The free end of a robot's sweeping roller turns on a short pin in a bronze bush. The owner lifts the roller out to cut off hair, and bush and holder must come out with it and not get lost.

Measure outward from the face of the roller's plastic end cap. The cap has a blind hole of 2.37, 9 deep. The bush, with a 3.05 bore, lies between 0.3 and 3.3 and is pressed into its holder. Beyond it, the holder has an open hole of 5.2 up to 5.3. The pin goes in from that side, after bush and holder are in place.

It turns with the roller at 1,200 rpm and carries about 5 N. Fine dust gets in. Quantity: 300,000 a year.

The pin has three jobs along its length, and each has its own diameter. The journal is 3 across and 3.5 long. Over the 3 mm bush, the pressure is 5 / (3 × 3) = 0.6 MPa, light for sintered bronze.

The end that grips the cap must first pass through the bush. I reduce it to 2.4, so its knurl can't scratch the bore. It goes 7.5 deep into the cap, and the step up to 3 mm stops it at the cap's face. That sets the end play at 0.5 without a gauge.

The head is 4.6 across and 0.8 high. It is wider than the bush's bore, so it keeps bush and holder on the roller, and it turns freely in the 5.2 hole. The step takes 1 − (2.4 / 3)² = 36% off the wire's section, and an open die manages only about 30%. So steel wire is reduced in a closed die and headed in a second blow. Then the tip's knurl is rolled, and the pin is zinc-plated.

The model, in build123d:

```python
"""Idle pin. Its head keeps the bush and its holder on the roller.

z points outward, and z = 0 lies under the head, 3.5 out from the cap's face. The tip's knurl isn't drawn.
"""

from build123d import *

ADD = Mode.ADD


def outline(*corners):
    """A polygon; a third number rounds that corner."""
    points = [corner[:2] for corner in corners]
    if sum(a[0] * b[1] - a[1] * b[0] for a, b in zip(points, points[1:] + points[:1])) < 0:
        points.reverse()
    with BuildSketch() as plan:
        Polygon(*points, align=None)
        for x, y, *radius in corners:
            if radius and radius[0]:
                fillet(plan.vertices().sort_by_distance((x, y))[0], radius[0])
    return plan.sketch


def turned(profile, places=((0, 0),), mode=ADD):
    """A profile (radius, z) revolved about upright axes."""
    solid = revolve(Plane.XZ * outline(*profile), Axis.Z, mode=Mode.PRIVATE)
    return add([Pos(x, y) * solid for x, y, *_ in places], mode=mode)


def headed_pin(d, length, head, high):
    """The half section of a headed pin that hangs from z = 0."""
    return [(0, -length), (d / 2 - 0.4, -length), (d / 2, 0.5 - length), (d / 2, 0), (head / 2, 0), (head / 2, high - 0.3), (head / 2 - 0.3, high), (0, high)]


IDLE_TIP, IDLE_JOURNAL, IDLE_L = 2.4, 3.5, 11  # the knurled tip passes through the bush, and goes into the cap up to its shoulder
IDLE_PIN = [*headed_pin(IDLE_TIP, IDLE_L, 0, 0)[:3], (IDLE_TIP / 2, -IDLE_JOURNAL), (1.5, -IDLE_JOURNAL), *headed_pin(3, IDLE_L, 4.6, 0.8)[3:]]

with BuildPart() as pin:
    turned(IDLE_PIN)

result = pin.part
```
